Joins a drone's leg to its skid, in a quantity of 600 a year. The skid is a carbon tube of 14 mm that runs straight through; the leg is a carbon tube of 20 mm that stands square on its middle and ends 9 mm above the skid's axis. A 3 mm pin, parallel to the skid, crosses the leg 17 mm above that axis. Rubber feet at the skid's ends hold its axis 13 mm off the ground, and nothing else should touch down. In a bad landing one foot takes 190 N, 158 mm from the leg. The part sees wet grass, stones and sun, and a flying machine carries it, so grams count.

The bad landing bends the neck with 190 N x 158 mm = 30 N m. Glass-filled nylon with 2.5 mm walls takes about 41 MPa over the section through the pin's hole, if the tube inside gave no help. But the hole lies where the neck is stretched most, and its edge would then see about three times the 34 MPa of an undrilled neck, or 100 MPa; damp, this nylon breaks at about 110 MPa. The bonded tube has taken over about a third of the moment at that height, which leaves about 70 MPa at the edge: the neck holds, but only with a sound bond. An aluminium tee of the same shape would weigh about twice as much, and 600 a year is enough for a small mould.

The skid's sleeve is 44 mm long and the leg's socket 20 mm deep. Both are bonded, and the pin keeps the leg from pulling out. The pin's 3.1 mm hole is drilled afterwards, in line with the tube's.

The outside parts between two mould halves, and a slide forms each of the three bores. They start 0.1 mm over the tube and widen by half a degree toward the mouth, so the slides come free and glue has room.

A bead 0.8 mm high strengthens each mouth, where the tubes pry. The lowest point is 10.3 mm under the skid's axis, 2.7 mm clear of the ground.

The model, in FreeCAD:

```python
"""Skid tee."""

import math

import FreeCAD as App
import Part
from FreeCAD import Vector

PIN_CLEAR = 3.1
UP = Vector(0, 0, 1)
DOWN = Vector(0, 0, -1)
AFT = Vector(0, 1, 0)
FORE = Vector(0, -1, 0)
DRAFT = 1
LEG_D = 20
SKID_D = 14
TEE_L, TEE_WALL, TEE_H, TEE_FLOOR, TEE_PIN = 44, 2.5, 29, 9, 17
TEE_BEAD, TEE_BEAD_W = 0.8, 3  # round each of its three mouths
TEE_FOOT = SKID_D / 2 + TEE_WALL + TEE_BEAD


def rectangle(x0, x1, y0, y1, radius, z):
    """A wire with round corners at height z."""
    r, m = radius, radius * (1 - math.sqrt(0.5))

    def line(xa, ya, xb, yb):
        return Part.LineSegment(Vector(xa, ya, z), Vector(xb, yb, z)).toShape()

    def arc(xa, ya, xm, ym, xb, yb):
        return Part.Arc(Vector(xa, ya, z), Vector(xm, ym, z), Vector(xb, yb, z)).toShape()

    return Part.Wire([
        line(x0 + r, y0, x1 - r, y0),
        arc(x1 - r, y0, x1 - m, y0 + m, x1, y0 + r),
        line(x1, y0 + r, x1, y1 - r),
        arc(x1, y1 - r, x1 - m, y1 - m, x1 - r, y1),
        line(x1 - r, y1, x0 + r, y1),
        arc(x0 + r, y1, x0 + m, y1 - m, x0, y1 - r),
        line(x0, y1 - r, x0, y0 + r),
        arc(x0, y0 + r, x0 + m, y0 + m, x0 + r, y0),
    ])


def rod(at, way, d, length, draft=0):
    """A round boss or hole from a point; draft makes it narrower toward its far end."""
    if draft:
        return Part.makeCone(d / 2, d / 2 - length * math.tan(math.radians(draft)), length, at, way)
    return Part.makeCylinder(d / 2, length, at, way)


def turned(profile):
    """Revolves (radius, height) points about z."""
    points = [Vector(r, 0, z) for r, z in profile]
    face = Part.Face(Part.makePolygon(points + points[:1]))
    return face.revolve(Vector(0, 0, 0), UP, 360)


def tee_skin():
    neck = LEG_D / 2 + TEE_WALL
    skin = turned([(0, 0), (SKID_D / 2 + 1, 0), (neck, TEE_FLOOR + 1), (neck, TEE_H), (0, TEE_H)])
    parts = [rod(Vector(0, -TEE_L / 2, 0), AFT, SKID_D + 2 * TEE_WALL, TEE_L)]
    for at, way, d in (
        (Vector(0, 0, TEE_H), DOWN, LEG_D),
        (Vector(0, TEE_L / 2, 0), FORE, SKID_D),
        (Vector(0, -TEE_L / 2, 0), AFT, SKID_D),
    ):
        parts.append(rod(at, way, d + 2 * (TEE_WALL + TEE_BEAD), TEE_BEAD_W, draft=10))
    # the gate's pad
    inset = (TEE_FOOT - SKID_D / 2) * math.tan(math.radians(10))
    parts.append(Part.makeLoft([
        rectangle(-2 + inset, 2 - inset, -4 + inset, 4 - inset, 1 - inset, -TEE_FOOT),
        rectangle(-2, 2, -4, 4, 1, -SKID_D / 2),
    ], True, True))
    for part in parts:
        skin = skin.fuse(part).removeSplitter()
    return skin


def tee_bores():
    """For the leg and for each half of the skid, widening toward their mouths."""
    return [
        rod(at, way, d + 0.1, depth, draft=-DRAFT / 2)
        for at, way, d, depth in (
            (Vector(0, 0, TEE_FLOOR), UP, LEG_D, TEE_H - TEE_FLOOR),
            (Vector(0, 0, 0), AFT, SKID_D, TEE_L / 2),
            (Vector(0, 0, 0), FORE, SKID_D, TEE_L / 2),
        )
    ]


tee = tee_skin()
for bore in tee_bores():
    tee = tee.cut(bore)
tee = tee.cut(rod(Vector(0, -TEE_L / 2, TEE_PIN), AFT, PIN_CLEAR, TEE_L))

result = tee.removeSplitter()
Part.show(result)
```
